Deck of a floating pool robot: it roofs the chassis, carries a solar panel and takes the lift. Datum: x starboard, y bow, z up from the feet, in mm.

- Chassis seats: (±30, −243, 161), (±110, −125, 157), (±110, −20, 151), (±110, 75, 145), (±60, 241, 129). Hand slot 208 × 40 at y 210.
- Hull sides lean out 11° to x ±199 at z 90. Their hand pockets, y −166 to 140, z 104 to 154, stay reachable.
- Panel: 2.4 thick, y −157 to 132, 302 wide aft, 286 forward; junction box 24 × 18 at y −122.
- Trim frame (the program's surround) held at (±116, −175), (±100, 154), (±95, 239). Its tongue fills a gap 226 wide in the deck's bow wall down to z 137; the chassis's bow wall fills the rest, down to the deck's edge at z 127.
- Window 32 × 160 at y 13.
- Button 17 across at y −239; four lamps 24 apart at y −212; their board at z 166.5.
- Sonar pairs at x ±143, z 139, facing ahead. Their leads, 3.2 thick, are clipped under the deck at x ±121, y 55 and 130.
- Lift 107 N; sun, chlorine; 20,000 yearly.

A large, visible piece in full sun calls for ASA, which keeps its colour and toughness. It is injection moulded with a 2.8 mm wall.

The top is one arc of 5,500 mm radius falling toward the bow. The panel bends only one way, by 1.9 mm over its length, and rain runs off. Panel and trim frame lie in a recess 2.8 mm deep, with a full wall below it.

The skirt follows the hulls' 11° flare, which also frees it from the mould. Only the side openings over the hand pockets need slides.

Ten bosses, 6.4 mm across with 2.3 mm pilot holes, reach down to the chassis seats, so no screw shows on deck. The hand slot has a turned-down wall 2.8 mm thick and a rounded edge for the fingers.

Two blisters at the bow house the sonar. The clips for its leads have ribs 2.85 to 3.05 mm apart, which pinch a 3.2 mm lead by 0.15 to 0.35 mm. Ribs set 0.5 mm wider would leave it as much play, and wouldn't grip. A walled well under the button and lamps takes their board and the resin that seals it.

CAD program (FreeCAD, mm):

```python
"""Top shell."""

import FreeCAD as App
import Part
from FreeCAD import Vector
from math import asin, atan2, cos, degrees, radians, sqrt, tan

WALL, THIN, RIB, SEAM = 2.8, 2, 1.5, 0.3
DRAFT = 1
LEAST_DRAFT = 0.6
SIDES = (-1, 1)
PILOT = 2.3
CLEAR = 3.3
BOSS = 6.4
SMALL_PILOT = 1.7
SMALL_BOSS = 4.8
CROWN_R, CROWN_Y, CROWN_Z = 5500, -360, 179
STERN_TIP, STERN_VEE = -262, 8.5
BOW_TIP, BOW_VEE = 258, 5
STERN_SEAM, BOW_SEAM = 157, 127
FLANK_X, FLANK_Z, FLARE = 185, 178, 11
RIDGE_AFT, RIDGE_FORE = (-121, 90), (133, 79)  # y, z: the skirt's lower corners
KINK_AFT, KINK_FORE = (-198, STERN_SEAM), (201, BOW_SEAM)
CORNER_R, TIP_R, EDGE_R = 6, 40, 4
SKIRT = [(-300, STERN_SEAM), KINK_AFT, RIDGE_AFT, RIDGE_FORE, KINK_FORE, (300, BOW_SEAM), (300, 220), (-300, 220)]
SIDE_OPENING = [(-166, 154, 6), (-110, 113, 12), (100, 104, 12), (140, 133, 6)]
TONGUE_X = 113
SURROUND = [(167, -192, 16), (167, 152, 16), (TONGUE_X, 169, 16), (TONGUE_X, 275)]
JUNCTION_Y, JUNCTION = -122, (24, 18, 9)  # the panel's junction box
WINDOW_Y = 13
WINDOW_L = 160
WINDOW_W = 32
WINDOW_LAND = 4.5
HANDLE_Y, HANDLE_L, HANDLE_W, HANDLE_DRAFT, HANDLE_TOP = 210, 208, 40, 4, 152
BLISTER_X, BLISTER_W, BLISTER_TOP, BLISTER_R, BLISTER_NOSE, BLISTER_TAIL, BLISTER_LEAN = 143, 46, 153.5, 11, 249, 166, 4
WEDGE, WEDGE_DEEP = [(168, 190, 0.5), (183, 250), (166.5, 250)], 1.5  # sunk into the deck beside each blister
KEYPAD, FILM = [(60, -205, 4), (60, -242, 4), (0, -253, 20)], 0.5
KEYPAD_Y, BUTTON_Y, BUTTON_D, LAMP_Y, LAMP_PITCH, LAMP_D = -229, -239, 17, -212, 24, 4
LAMPS = [(k * LAMP_PITCH, LAMP_Y) for k in (-1.5, -0.5, 0.5, 1.5)]
KEY_BOARD = [(44, -205, 2), (44, -230, 2), (19.5, -230, 2), (19.5, -251, 2)]
KEY_BOARD_Z = 166.5
BOARD_T = 1.6
KEY_WELL_Z, KEY_WELL_GAP, KEY_WELL_T = 161.5, 1, 1.6  # the well in which the keypad board is potted
BUTTON_SEAT = 174.4
KEY_SCREWS = [(s * x, y) for x, y in ((22, -224), (15.5, -246.5)) for s in SIDES]
TOWERS = [(s * x, y) for x, y in ((30, -243), (110, -125), (110, -20), (110, 75), (60, 241)) for s in SIDES]
TOWER_DROP = 17
CUPS = [(s * x, y) for x, y in ((116, -175), (100, 154), (95, 239)) for s in SIDES]  # surround's screws
CUP_DROP = 9.8
DECK_CLIPS_X, DECK_CLIPS_Y = 121, (55, 130)  # carry the sensors' leads
SPRUE_AT, SPRUE_HOLE = (36, -5), 8  # a drain where the sprue of shell and chassis is drilled out
FLOOR_Z = 112
FLOOR_TOP = FLOOR_Z + WALL
CABLE_D = 3.2
XY = App.Placement()
XZ = App.Placement(Vector(0, 0, 0), App.Rotation(Vector(1, 0, 0), 90))  # normal -y
YZ = App.Placement(Vector(0, 0, 0), App.Rotation(Vector(1, 1, 1), 120))  # normal +x


def outline(points, grow=0):
    """A closed outline through corners (x, y) or (x, y, radius), moved outward by grow."""
    if sum(a[0] * b[1] - a[1] * b[0] for a, b in zip(points, [*points[1:], points[0]])) < 0:
        points = points[::-1]
    spots, ends, edges = [Vector(p[0], p[1], 0) for p in points], [], []
    for i, point in enumerate(points):
        come = (spots[i] - spots[i - 1]).normalize()
        go = (spots[(i + 1) % len(spots)] - spots[i]).normalize()
        turn = atan2(come.cross(go).z, come.dot(go))
        out = Vector((come + go).y, -(come + go).x, 0).normalize()
        corner, hand = spots[i] + out * (grow / cos(turn / 2)), 1 if turn > 0 else -1
        r = max(point[2] + hand * grow, 0.3) if point[2:] and point[2] else 0
        lead = r * tan(abs(turn) / 2)
        ends.append((corner - come * lead, corner - out * (hand * r * (1 / cos(turn / 2) - 1)), corner + go * lead))
    for (a, middle, b), (following, _, _) in zip(ends, ends[1:] + ends[:1]):
        if (a - b).Length > 1e-6:
            edges.append(Part.Arc(a, middle, b).toShape())
        if (b - following).Length > 1e-6:
            edges.append(Part.LineSegment(b, following).toShape())
    return Part.Wire(edges)


def slope(angle):
    return tan(radians(angle))


def prism(points, start, end, draft=0, grow=0, on=XY):
    """The outline extruded from start to end along the plane's normal; it narrows by the draft."""
    first = outline(points, grow)
    first.translate(Vector(0, 0, start))
    if draft:
        last = outline(points, grow - abs(end - start) * slope(draft))
        last.translate(Vector(0, 0, end))
        solid = Part.makeLoft([first, last], True, True)
    else:
        solid = Part.Face(first).extrude(Vector(0, 0, end - start))
    return solid.transformed(on.toMatrix())


def post(at, d, start, end, draft=0):
    """A round boss or hole, d across at start; it narrows by the draft."""
    base, high = Vector(at[0], at[1], start), end - start
    if draft:
        return Part.makeCone(d / 2, d / 2 - high * slope(draft), high, base)
    return Part.makeCylinder(d / 2, high, base)


def pilot(at, start, end, d=PILOT):
    """A cored hole for a thread-forming screw, d across at half its depth."""
    return post(at, d + abs(end - start) * slope(LEAST_DRAFT), start, end, LEAST_DRAFT)


def rect(x0, x1, y0, y1, r=0):
    return [(x0, y0, r), (x1, y0, r), (x1, y1, r), (x0, y1, r)]


def pad(x, y, wide, long, r=0):
    return rect(x - wide / 2, x + wide / 2, y - long / 2, y + long / 2, r)


def oblong(x, y, wide, long, z):
    """A closed outline with round ends at height z."""
    r = min(wide, long) / 2
    along = Vector(wide / 2 - r, long / 2 - r, 0)
    out = Vector(along).normalize() * r
    side = Vector(-out.y, out.x, 0)
    p, q = Vector(x, y, z) + along, Vector(x, y, z) - along
    return Part.Wire([
        Part.Arc(p - side, p + out, p + side).toShape(),
        Part.LineSegment(p + side, q + side).toShape(),
        Part.Arc(q + side, q - out, q - side).toShape(),
        Part.LineSegment(q - side, p - side).toShape(),
    ])


def both(half):
    """A starboard half outline with its mirror image."""
    return half + [(-p[0], *p[1:]) for p in half[::-1] if p[0]]


def block(x0, x1, y0, y1, z0, z1):
    return Part.makeBox(x1 - x0, y1 - y0, z1 - z0, Vector(x0, y0, z0))


def facet(a, b, c, inside=(0, 0, 100)):
    """The plane through three points, as origin and normal, facing away from the inside."""
    a = Vector(*a)
    normal = (Vector(*b) - a).cross(Vector(*c) - a).normalize()
    return (a, normal if normal.dot(a - Vector(*inside)) > 0 else normal * -1)


def paired(*planes):
    return [(Vector(s * p.x, p.y, p.z), Vector(s * n.x, n.y, n.z)) for p, n in planes for s in SIDES]


def trimmed(solid, planes, inset=0):
    """What lies at least inset behind all the planes."""
    for origin, normal in planes:
        beyond = Part.makeBox(2000, 2000, 1000, Vector(-1000, -1000, -inset))
        place = App.Placement(origin, App.Rotation(Vector(0, 0, 1), normal))
        solid = solid.cut(beyond.transformed(place.toMatrix()))
    return solid


def deck_z(y):
    return CROWN_Z - CROWN_R + sqrt(CROWN_R**2 - (y - CROWN_Y) ** 2)


def on_deck(x, y, depth=0):
    """A place under the deck, square to its arc."""
    tilt = App.Rotation(Vector(1, 0, 0), -degrees(asin((y - CROWN_Y) / CROWN_R)))
    return App.Placement(Vector(x, y, deck_z(y)), tilt) * App.Placement(Vector(0, 0, -depth), App.Rotation())


def under_deck(depth=0):
    """All that lies more than depth under the deck's arc."""
    arc = [Vector(-260, y, CROWN_Z - CROWN_R + sqrt((CROWN_R - depth) ** 2 - (y - CROWN_Y) ** 2)) for y in (-310, 0, 310)]
    foot = Part.makePolygon([arc[2], Vector(-260, 310, 40), Vector(-260, -310, 40), arc[0]])
    return Part.Face(Part.Wire([Part.Arc(*arc).toShape(), *foot.Edges])).extrude(Vector(520, 0, 0))


def on_flank(y, z):
    return Vector(FLANK_X + (FLANK_Z - z) * slope(FLARE), y, z)


def end_face(tip, vee, z, lean):
    """Starboard half of the stern's or bow's vee; it leans inboard going up."""
    way = 1 if tip > 0 else -1
    return facet((0, tip, z), (100, tip - way * 100 * slope(vee), z), (0, tip - way * 100 * slope(lean), z + 100))


FLANK = facet(on_flank(0, 0), on_flank(100, 0), on_flank(0, 100))
QUARTER, CHEEK = (facet(on_flank(*ridge), on_flank(*kink), on_flank(*kink) + Vector(-slope(DRAFT), 0, 1)) for ridge, kink in ((RIDGE_AFT, KINK_AFT), (RIDGE_FORE, KINK_FORE)))
STERN, BOW = end_face(STERN_TIP, STERN_VEE, STERN_SEAM, DRAFT), end_face(BOW_TIP, BOW_VEE, BOW_SEAM, DRAFT)


def edges_between(solid, first, second):
    """The edges that lie in one plane of each list."""
    def lies(edge, plane):
        start, end = edge.FirstParameter, edge.LastParameter
        return all(abs((edge.valueAt(start + t * (end - start)) - plane[0]).dot(plane[1])) < 1e-3 for t in (0, 0.5, 1))

    return [e for e in solid.Edges if any(lies(e, a) and lies(e, b) for a in first for b in second if a is not b)]


def shell_form(inset=0):
    """The top shell's outer body; with an inset, the room inside it."""
    def moved(*planes):
        return [(origin - normal * inset, normal) for origin, normal in paired(*planes)]

    form = trimmed(under_deck(inset), paired(FLANK, QUARTER, CHEEK, STERN, BOW), inset)
    ends = moved(STERN, BOW)
    form = form.makeFillet(CORNER_R - inset, edges_between(form, moved(QUARTER, CHEEK), ends))
    form = form.makeFillet(TIP_R - inset, edges_between(form, ends, ends))
    deck = max(form.Faces, key=lambda f: f.CenterOfMass.z)
    return form.makeFillet(EDGE_R - inset, deck.Edges)


def blister_section(x, foot=BOW_SEAM - 10):
    half = lambda z: BLISTER_W / 2 - (z - BOW_SEAM) * slope(BLISTER_LEAN)
    return [(x - half(foot), foot), (x + half(foot), foot), (x + half(BLISTER_TOP), BLISTER_TOP, BLISTER_R), (x - half(BLISTER_TOP), BLISTER_TOP, BLISTER_R)]


def blister(side, inset=0, through=0):
    """The housing of a pair of transducers."""
    form = prism(blister_section(side * BLISTER_X), -BLISTER_TAIL, -BLISTER_NOSE - through, grow=-inset, on=XZ)
    if not inset:
        nose = max(form.Faces, key=lambda f: f.CenterOfMass.y)
        form = form.makeFillet(1.2, [e for e in nose.Edges if e.CenterOfMass.z > BOW_SEAM - 5])
    return form


def recess(inset=0):
    """The bed of surround and panel."""
    return prism(both(SURROUND), 130, 190, grow=inset).cut(under_deck(WALL + inset))


def handle_outline(z, grow=0):
    return oblong(0, HANDLE_Y, HANDLE_L + 2 * grow, HANDLE_W + 2 * grow, z)


def handle_well(grow=0, foot=FLOOR_TOP + SEAM):
    top = HANDLE_TOP + 1
    return Part.makeLoft([handle_outline(top, grow), handle_outline(foot, grow - (top - foot) * slope(HANDLE_DRAFT))], True, True)


def tower_z(y):
    return round(deck_z(y) - TOWER_DROP)


def cup_z(y):
    return round(deck_z(y) - CUP_DROP, 1)


def window_slot(z, grow=0):
    return oblong(0, WINDOW_Y, WINDOW_W + 2 * grow, WINDOW_L + 2 * grow, z)


def cable_clip(x, y, root, tip):
    """Two ribs that pinch a lead."""
    return [prism(pad(x + s * (CABLE_D + RIB - 0.1) / 2, y, RIB + 0.3, 6), root, tip, DRAFT) for s in SIDES]


def wedge(side):
    """Sinks from nothing at its point to its full depth at the bow."""
    (_, aft, _), (_, fore), _ = WEDGE
    floor = [(aft, deck_z(aft) - 0.2), (fore, deck_z(fore) - WEDGE_DEEP), (fore, 170), (aft, 170)]
    return prism([(side * p[0], *p[1:]) for p in WEDGE], 135, 160).common(prism(floor, -200, 200, on=YZ))


def key_well(grow, draft, top=180):
    return prism(both(KEY_BOARD), KEY_WELL_Z, top, draft, KEY_WELL_GAP + grow)


def keypad_outline():
    return [(x, y - KEYPAD_Y, r) for x, y, r in both(KEYPAD)]


def make_top_shell():
    shell = shell_form().fuse([blister(s) for s in SIDES]).removeSplitter()
    shell = shell.cut(recess())
    shell = shell.cut(shell_form(WALL).cut(recess(WALL)))
    shell = shell.cut([blister(s, WALL, through=5) for s in SIDES])
    shell = shell.common(prism(SKIRT, -230, 230, on=YZ))
    # side openings, and the gap for the surround's tongue
    shell = shell.cut([prism(SIDE_OPENING, s * 180, s * 215, on=YZ) for s in SIDES])
    tongue = block(-TONGUE_X, TONGUE_X, 235, 275, 120, 160)
    shell = shell.cut(tongue.cut(trimmed(block(-150, 150, 200, 300, 100, 180), paired(BOW), WALL + 2 * SEAM)))
    # carrying handle: a rim through the surround and a well down to the chassis
    rim = Part.Face(handle_outline(135, WALL)).extrude(Vector(0, 0, 25))
    shell = shell.fuse(rim.common(under_deck(-SEAM)).cut(under_deck(WALL + 1)))
    shell = shell.fuse(handle_well(WALL).common(under_deck(WALL + 0.5))).removeSplitter()
    shell = shell.cut(handle_well(foot=FLOOR_Z))
    mouth = App.BoundBox(-HANDLE_L / 2 - 1, HANDLE_Y - HANDLE_W / 2 - 1, 0, HANDLE_L / 2 + 1, HANDLE_Y + HANDLE_W / 2 + 1, 200)
    shell = shell.makeFillet(1.8, [e for e in shell.Edges if mouth.isInside(e.BoundBox) and e.CenterOfMass.z > deck_z(e.CenterOfMass.y)])
    shell = shell.cut([wedge(s) for s in SIDES])
    # the keypad board's well and the clips for the sensors' leads
    shell = shell.fuse(key_well(KEY_WELL_T, -LEAST_DRAFT).cut(key_well(0, LEAST_DRAFT)).common(under_deck(1.5)))
    shell = shell.fuse([rib for y in DECK_CLIPS_Y for s in SIDES for rib in cable_clip(s * DECK_CLIPS_X, y, deck_z(y) - WALL - 1.5, deck_z(y) - 2 * WALL - 6)])
    # bosses for chassis, surround and keypad board, and a level seat for the button
    shell = shell.fuse([post(at, BOSS, tower_z(at[1]), deck_z(at[1]) - (WALL + 1 if at[1] > SURROUND[0][1] else 1.5), -LEAST_DRAFT) for at in TOWERS])
    shell = shell.fuse([post(at, BOSS + 4.8, cup_z(at[1]) - THIN, deck_z(at[1]) - WALL - 1.2, -DRAFT) for at in CUPS])
    shell = shell.fuse([post(at, SMALL_BOSS, KEY_BOARD_Z + BOARD_T, deck_z(at[1]) - 1.5, -DRAFT) for at in KEY_SCREWS]
                       + [post((0, BUTTON_Y), BUTTON_D + 6.5, BUTTON_SEAT, deck_z(BUTTON_Y) - 1.5)]).removeSplitter()
    shell = shell.cut([pilot(at, tower_z(at[1]), tower_z(at[1]) + 12) for at in TOWERS]
                      + [post(at, BOSS + 0.6, cup_z(at[1]), deck_z(at[1]), -DRAFT) for at in CUPS]
                      + [pilot(at, KEY_BOARD_Z + BOARD_T, KEY_BOARD_Z + BOARD_T + 6.5, SMALL_PILOT) for at in KEY_SCREWS])
    shell = shell.cut([post(at, CLEAR, cup_z(at[1]) - 3, cup_z(at[1]) + 1) for at in CUPS])
    # window, the panel's junction box, and the keypad's bed with its holes
    window = Part.Face(window_slot(145, -WINDOW_LAND)).extrude(Vector(0, 0, 35))
    shell = shell.cut([window, prism(pad(0, JUNCTION_Y, *JUNCTION[:2], 2), 160, 180, grow=1), post(SPRUE_AT, SPRUE_HOLE, 150, 180)])
    shell = shell.cut(prism(keypad_outline(), 0, 2 * FILM, -72, 0.2, on_deck(0, KEYPAD_Y, FILM)))
    return shell.cut([post((0, BUTTON_Y), BUTTON_D + 0.4, 170, 182), *[post(at, LAMP_D + 0.2, 170, 182) for at in LAMPS]])


result = make_top_shell()
Part.show(result)
```
